Everything that a hanging lifter weighs passes through this thread. It joins the swivel's stem to the top of the column.

Heights are from the top of the 2 mm lid that covers the column, a 40 mm square tube with a 2 mm wall. Both are stainless 304. The stem is M16 x 1.5 and its tip ends at +7 mm. A lock nut, 8 mm thick, goes round the stem above your part. Above that, the swivel's turning underside is at +37 mm and must not touch. The lid can be cut to suit.

The pull is up to 706 N in the proof test. When the lifter hangs askew there is also about 100 N sideways, acting 124 mm above the lid. The thread must not be able to work loose, even if the lock nut does. 40 a year, indoors, wiped wet.

I turn this part from stainless 304 bar, because it is welded to the lid.

The height follows from the stack: 37 mm less an 8 mm lock nut leaves 29, and I stop at 27 for 2 mm of running clearance. The stem then has 20 mm of thread engaged, 1.25 times its diameter.

The sideways pull makes about 12 N m at the foot. A flange 44 mm across and 4 mm thick reaches past the flats of the column's walls, so the moment goes into the tube and the thin lid is not left to bend. The neck is 26 mm, where 12 N m gives about 8 MPa, and it meets the flange in a 3 mm fillet. Below, a 2 mm spigot centres the part in the lid.

A 4 mm hole crosses the neck at +13 mm, drilled through nut and stem together once they are tight. A spring pin in it keeps the thread from turning.

The part in FreeCAD (millimetres):

```python
"""Column nut."""

import FreeCAD as App
import Part
from FreeCAD import Vector

PX = Vector(1, 0, 0)
M16F = (16, 14.5)  # thread diameter, drill
LEAD_IN = 0.5

SPIGOT_L = 2
COLUMN_NUT_FLANGE, COLUMN_NUT_D, COLUMN_NUT_H, COLUMN_NUT_THREAD, COLUMN_NUT_FILLET = (44, 4), 26, 27, 24, 3
LOCK_PIN_D = 4
STEM_PIN_Z = 13


def step(d, z0, z1):
    """A round step on the z axis."""
    return Part.makeCylinder(d / 2, z1 - z0, Vector(0, 0, z0))


def rim(part, d, at):
    """The round edges of diameter d at that height."""
    return [
        e for e in part.Edges
        if isinstance(e.Curve, Part.Circle)
        and abs(2 * e.Curve.Radius - d) < 0.01
        and abs(e.Curve.Center.z - at) < 0.01
    ]


def pin_hole(across, z):
    """The hole of a spring pin, along x through a round piece."""
    return Part.makeCylinder(LOCK_PIN_D / 2, across + 2, Vector(-across / 2 - 1, 0, z), PX)


nut = step(COLUMN_NUT_D, -SPIGOT_L, COLUMN_NUT_H)
nut = nut.fuse(step(COLUMN_NUT_FLANGE[0], 0, COLUMN_NUT_FLANGE[1])).removeSplitter()
nut = nut.makeFillet(COLUMN_NUT_FILLET, rim(nut, COLUMN_NUT_D, COLUMN_NUT_FLANGE[1]))
nut = nut.makeChamfer(
    LEAD_IN,
    rim(nut, COLUMN_NUT_D, COLUMN_NUT_H) + rim(nut, COLUMN_NUT_D, -SPIGOT_L) + rim(nut, *COLUMN_NUT_FLANGE),
)

thread_d, drill_d = M16F
nut = nut.cut(step(drill_d, -SPIGOT_L - 1, COLUMN_NUT_H + 1))
nut = nut.cut(step(thread_d, COLUMN_NUT_H - COLUMN_NUT_THREAD, COLUMN_NUT_H + 1))
nut = nut.cut(pin_hole(COLUMN_NUT_D, STEM_PIN_Z))

result = nut
Part.show(result)
```
